- Job: reinforce the open lower end of a launcher's leg, where a ground spike plugs in.
- Leg: aluminium tube, 40 mm outside, 2 mm wall. Datum is its lower end.
- Spike: a 35.7 mm spigot goes 40 mm up the tube; its 43 mm shoulder bears on the tube's end.
- A 6 mm cross pin, 45 mm long, sits 11 mm above the datum. It is pressed into the spike and passes through the leg.
- Load: launch recoil may put 0.6 kN sideways on the spike, about 70 mm below the datum.
- Room: no more than 45 mm across, so that the pin still reaches through.
- Use: outdoors, in wet soil.
- 80 a year.

The side load pries the spigot against the tube's rim: 0.6 kN × 70 / 40 plus the load itself is about 1.7 kN on a 2 mm wall. A ring round the outside stops that rim from opening.

It is a 22 mm length of aluminium 6061-T6 tube, 43 mm outside with a 1.4 mm wall. The same alloy family as the leg avoids a corroding pair in wet soil. The 40.2 mm bore slides over the leg by hand, and backs the rim once it has spread by 0.2 mm. The outside matches the spike's shoulder, so there is no step to catch earth, and the shoulder bears on the ring as well as on the tube.

One 6.1 mm hole goes through both walls at mid-length, which puts it on the pin's line with the ends flush. The pin then holds the ring, without glue or a weld. Tube of 43 x 1.4 mm is not a stock size, so the ring is turned and bored from 45 x 5 mm tube, parted off at 22 mm and cross-drilled.

CAD program (OpenSCAD, mm):

```openscad
// Ferrule.

$fn = 192;

leg_d = 40;
ferrule_d = 43;
ferrule_wall = 1.4;
ferrule_l = 22;
spike_pin_d = 6;
eps = 0.01;

module tube(outside, inside, length) {
    linear_extrude(length)
        difference() {
            circle(d = outside);
            circle(d = inside);
        }
}

difference() {
    tube(ferrule_d, ferrule_d - 2 * ferrule_wall, ferrule_l);
    translate([0, 0, ferrule_l / 2])
        rotate([0, 90, 0])
            cylinder(d = spike_pin_d + 0.1, h = 2 * leg_d, center = true);
}
```
